A gas tube in a lightning arrester wears out and is renewed on the mast. This piece closes its port, presses it on the line and earths it. Distances from the line's axis, in mm.

- Tube: 8 across, 6 long, standing from 0.3 to 6.3; end rims 0.5 thick, ceramic 7.6 between them.
- Behind it, five disc springs 8 x 4.2, to be held at 0.43 each; up to 75 N.
- An O-ring 7.5 x 0.8 is supplied to keep tube and springs in the piece when it is withdrawn.
- Port in the body: M11 x 0.75 from 5.75 to 9.0; plain 11.5 bore to 10.4, its mouth chamfered to 11.8, for an O-ring 9.5 x 1; then a flat floor and a 13.2 counterbore.
- Nothing may stand higher than 12.5, measured along the port's axis.
- Surge of 20 kA to the body.
- Common hand tool, 2 N m; 20,000 a year.

The surge asks for solid metal with a firm stop. The cap is a cup turned from C360 brass and nickel plated, with a milled slot, 1.5 x 1.2, for a screwdriver.

Its head is 13 x 2 and lands on the port's floor over about 23 mm². That joint carries current and fixes the depth, so the spring force doesn't depend on the hand that tightens it. The top stays at 12.4.

The pocket is 8.2 wide and 4.65 deep. Its floor stands 8.45 from the axis, which leaves 2.15 behind the tube: five discs at 0.43.

Near the mouth, a groove 9 in diameter and 1.2 wide holds the small O-ring under the tube's rim. The wall there is only 0.45, the cap's thinnest place.

The thread runs out into a 9.9 relief under the head. The sealing O-ring lies in it, squeezed by about a fifth in the 11.5 bore.

The model, in OpenSCAD:

```openscad
// Tube cap. The origin is on its outer face, 12.4 from the line's axis; z points outward.

$fn = 96;

EDGE = 0.3;
FINE_EDGE = 0.15;
TUBE_SEAT = 0.3;
TUBE_L = 6;
SPRINGS = 5;  // stacked alternately: 57 N at 0.6 of their 1.25 travel
SPRING_FITTED = 0.43;
CAP_FACE = 12.4;
CAP_D = 13;
CAP_HEAD = 2;
SLOT_W = 1.5;
SLOT_DEPTH = 1.2;
CAP_THREAD = 11;
CAP_THREAD_TO = 7;
CAP_L = 8.6;
CAP_CORE_D = 9.9;
CAP_RELIEF_L = 1.5;
POCKET_D = 8.2;
POCKET_LIP = 0.5;
KEEPER_GROOVE_D = 9;
KEEPER_GROOVE_W = 1.2;
POCKET_FLOOR = TUBE_SEAT + TUBE_L + SPRINGS * SPRING_FITTED;  // from the axis
POCKET_DEPTH = POCKET_FLOOR - (CAP_FACE - CAP_L);
eps = 0.01;

module body() {
    rotate_extrude()
        polygon([
            [0, -CAP_L],
            [CAP_CORE_D / 2, -CAP_L],
            // M11 x 0.75
            [CAP_CORE_D / 2, -CAP_THREAD_TO],
            [CAP_THREAD / 2, -CAP_THREAD_TO + (CAP_THREAD - CAP_CORE_D) / 2],
            [CAP_THREAD / 2, -CAP_HEAD - CAP_RELIEF_L],
            // relief
            [CAP_CORE_D / 2, -CAP_HEAD - CAP_RELIEF_L],
            [CAP_CORE_D / 2, -CAP_HEAD],
            // head
            [CAP_D / 2, -CAP_HEAD],
            [CAP_D / 2, -EDGE],
            [CAP_D / 2 - EDGE, 0],
            [0, 0]
        ]);
}

// pocket for springs and tube
module pocket() {
    translate([0, 0, -CAP_L - eps]) {
        cylinder(d = POCKET_D, h = POCKET_DEPTH + eps);
        cylinder(r1 = POCKET_D / 2 + FINE_EDGE + eps,
                 r2 = POCKET_D / 2 - eps,
                 h = FINE_EDGE + 2 * eps);
    }
    translate([0, 0, POCKET_LIP - CAP_L])
        cylinder(d = KEEPER_GROOVE_D, h = KEEPER_GROOVE_W);
}

module slot() {
    translate([-CAP_D / 2 - eps, -SLOT_W / 2, -SLOT_DEPTH])
        cube([CAP_D + 2 * eps, SLOT_W, SLOT_DEPTH + eps]);
}

module cap() {
    difference() {
        body();
        pocket();
        slot();
    }
}

cap();
```
